The job is a die for 16 mm round holes in 1.5 mm mild steel sheet, 350 MPa in shear, on a hand-operated turret punch press. Production is 200 a year, and users will regrind and replace it themselves in a dry, dusty workshop.

It sits in a holder with a round seat, 36 mm H7 and 10 mm deep. The seat's floor is the datum, and has a 26 mm hole through which slugs drop. The sheet must lie 15 mm above that floor. The opening above the sheet line is 11 mm, and the die has to come out through it with the holder in place. After regrinding, shims under the die restore its height.

The punch is 16.0 mm across. The last of its edge to cut goes 2.6 mm below the sheet line. Once the holder is set, we estimate that the punch can still stand up to 0.12 mm off centre; this is to be tested. The two edges must never touch.

The hole is 16.3 mm, which gives 0.15 mm of clearance a side. That is a tenth of the sheet's thickness, and more than the 0.12 mm by which the punch may stray.

The cutting land is 1.5 mm deep. The punch goes 2.6 mm in, so it pushes each slug past the land. Below, the bore widens by 1 mm a side toward the bottom, and the slug drops free. The taper is slight: once the land has been ground away, another millimetre adds only 1 / 13.5 = 0.07 mm of clearance a side.

The die is a plain ring, 35.98 mm across and 15 mm high. It slips into its seat by hand, and lifts out by 10 mm within the 11 mm opening. Both outer edges have 0.5 mm chamfers.

Cutting takes at most π × 16 × 1.5 × 350 = 26.4 kN. On the seat's ledge that is 26,400 / 431 = 61 MPa.

I turn it from tool steel O1, then harden and grind it, so that the edge lasts and can be reground.

CAD program (build123d, mm):

```python
"""Die 16."""

from build123d import *

SLIP = 0.02  # play of a located fit, off the shaft
HOLDERS = {"small": (10, 25, 13), "medium": (22, 36, 26), "large": (32, 45, 35)}  # largest punch, die seat, slug hole
DIE_H = 15
DIE_CLEARANCE = 0.3
DIE_LAND = 1.5
DIE_RELIEF = 1


def holder_for(punch):
    return next(name for name, sizes in HOLDERS.items() if punch <= sizes[0])


def half_section(*points):
    """The outline (r, z) of a piece that is turned about Z; a third number rounds that corner."""
    with BuildSketch(Plane.XZ, mode=Mode.PRIVATE) as section:
        with BuildLine():
            Polyline(*[point[:2] for point in points], close=True)
        make_face()
        for r, z, radius in (point for point in points if len(point) == 3):
            fillet(near(section, (r, z)), radius)
    return section.sketch


def near(sketch, *points):
    return [sketch.vertices().sort_by_distance(tuple(Vector(p)))[0] for p in points]


d = 16

r, hole = (HOLDERS[holder_for(d)][1] - SLIP) / 2, (d + DIE_CLEARANCE) / 2
with BuildPart() as tool:
    revolve(half_section((hole + DIE_RELIEF, 0), (r - 0.5, 0), (r, 0.5), (r, DIE_H - 0.5), (r - 0.5, DIE_H), (hole, DIE_H), (hole, DIE_H - DIE_LAND)), Axis.Z)

result = tool.part
```
